Two of these carry the spindle of a turning hand grip, one in each end of a steel hub that is 22 mm long, 16 mm outside and 12 mm in bore. The spindle is 9.92 mm in diameter. On each side of the hub a neighbour's flat face comes to 1.7 mm from the hub's end; the one on the grip's side turns, and must run against something smoother than the hub. With 3 kg on the grip, 108 mm from the hub's middle, and 71 N of cord pull 38 mm out on the other side, the more loaded one takes up to about 400 N. Motion is slow, about half a turn a minute on average. 600 a year.

The bearing must take a radial load and face a sliding neighbour, in a wall of only 1 mm. A flanged bush does both in one piece. It is turned and reamed from phosphor bronze, which bears slow, heavily loaded motion with a little grease.

The sleeve goes 8 mm into the hub. Two of them leave a 6 mm gap in the middle that holds grease, and keep the supports far apart. The flange is 16 mm in diameter, flush with the hub, and 1.5 mm thick. That leaves 0.2 mm of end play to the neighbour.

The outside is 12.04 mm for a press fit. Pressing closes the 10 mm bore by about 0.03 mm, so some 0.05 mm of running play is left on the spindle. The bore runs through the flange as well, 9.5 mm in all: 400 N gives about 4.2 MPa. A 0.3 mm chamfer at the flange leads the spindle in.

CAD program (OpenSCAD, mm):

```openscad
// Hub bush.

$fn = 96;

PRESS = 0.04;
HUB_D = 16;
HUB_BORE = 12;
HUB_BUSH_L = 8;
HUB_FLANGE = 1.5;
AXLE_D = 10;

outer = HUB_BORE;
bore = AXLE_D;
length = HUB_BUSH_L;
flange_d = HUB_D;
flange = HUB_FLANGE;
chamfer = 0.3;

module bush() {
    outer_r = (outer + PRESS) / 2;

    rotate_extrude()
        polygon([
            [bore / 2 + chamfer, -flange],
            [flange_d / 2, -flange],
            [flange_d / 2, 0],
            [outer_r, 0],
            [outer_r, length - chamfer],
            [outer_r - chamfer, length],
            [bore / 2, length],
            [bore / 2, -flange + chamfer]
        ]);
}

bush();
```
